Two video antennas with 3 mm round stems have to stand up from the tail of a small quadcopter, leaning back from the battery and at least 35 degrees apart, and survive being bent over in a crash. With the origin at the craft's centre on the top of its 2.5 mm frame plate, x aft, M2 x 8 screws at x = 25 and x = 46.8 go down into standoffs under the plate and need at least 3 mm of thread there; the antenna cables leave downwards through a slot in the plate at x = 30.4, 8 mm across the craft and 3.6 mm along it. The strapped battery reaches back to x = 20.8, where its strap ends, and the yearly need is 1,500.

The stems need a grip without clamps, and the masts must spring back, so I use TPU. Bores of 2.8 mm stretch 7% round the 3 mm stems and hold them.

The base is 2.1 mm thick. With the 2.5 mm plate that leaves 3.4 mm of thread for the M2 x 8 screws. It spans both screws, so it can't turn.

Two masts, 5.6 mm across and 16.4 mm long, rise from x = 30.4, right over the cable slot. They lean back 28.5 degrees and outwards 24 degrees a side, which puts them 43 degrees apart. A web between them and a gusset behind carry them when they are pushed.

The base is moulded flat, with one slide from behind for what lies under the leaning masts. Long thin cores in two slanting directions would complicate the tool, so the bores are drilled afterwards in a jig.

CAD program (CadQuery, mm):

```python
"""Antenna holder."""

from math import radians, tan
import cadquery as cq

POST_R, TAIL_X = 25, 46.8  # four standoffs round the board, and one under the tail
M2_CLEAR = 2.2
POSTS = [(-POST_R, 0), (0, POST_R), (POST_R, 0), (0, -POST_R)]
TAIL = (TAIL_X, 0)
HOLDER_T = 2.1
HOLDER_OUTLINE = [(22.2, -3, 2), (28, -3, 1), (29, -6.4, 1.5), (35, -6.4, 4), (49.2, -2.1, 2)]
MAST_D, MAST_BORE, MAST_ROOT, MAST_LEAN, MAST_SPREAD, MAST_L = 5.6, 2.8, (30.4, 2.2), 28.5, 24, 16.4  # the bores stretch and grip the stems


def rounded(corners, thickness):
    """A plate through corners (x, y, radius)."""
    plate = cq.Workplane("XY").polyline([c[:2] for c in corners]).close().extrude(thickness)
    for x, y, r in corners:
        corner = cq.selectors.NearestToPointSelector((x, y, thickness / 2))
        plate = plate.edges("|Z").edges(corner).fillet(r)
    return plate


def both_sides(corners):
    """The left half of an outline, and its mirror image back to the start."""
    return corners + [(x, -y, r) for x, y, r in reversed(corners)]


MASTS = [
    cq.Plane(
        origin=(MAST_ROOT[0], side * MAST_ROOT[1], 0),
        normal=(tan(radians(MAST_LEAN)), side * tan(radians(MAST_SPREAD)), 1),
    )
    for side in (1, -1)
]

holder = rounded(both_sides(HOLDER_OUTLINE), HOLDER_T)
for mast in MASTS:
    holder = holder.union(cq.Workplane(mast).circle(MAST_D / 2).extrude(MAST_L))

# Web between the tubes, and the gusset behind them
web = (
    cq.Workplane(cq.Plane(origin=(MAST_ROOT[0], 0, 0), xDir=(0, 1, 0), normal=(1, 0, -tan(radians(MAST_LEAN)))))
    .polyline([(-2, 2), (2, 2), (5.6, 11.5), (0, 9.5), (-5.6, 11.5)])
    .close()
    .extrude(1, both=True)
)
gusset = (
    cq.Workplane("XZ")
    .polyline([(32, 1), (38.6, 1), (38.6, HOLDER_T), (37.4, HOLDER_T + 1), (37.4, 7), (35.5, 8)])
    .close()
    .extrude(2.4, both=True)
)
holder = holder.union(web).union(gusset)

holder = holder.cut(cq.Workplane("XY").rect(200, 200).extrude(-20))
holder = holder.cut(cq.Workplane("XY").pushPoints([POSTS[2], TAIL]).circle(M2_CLEAR / 2).extrude(HOLDER_T))

for mast in MASTS:
    holder = holder.cut(cq.Workplane(mast).circle(MAST_BORE / 2).extrude(MAST_L + 0.5, both=True))

result = holder
```
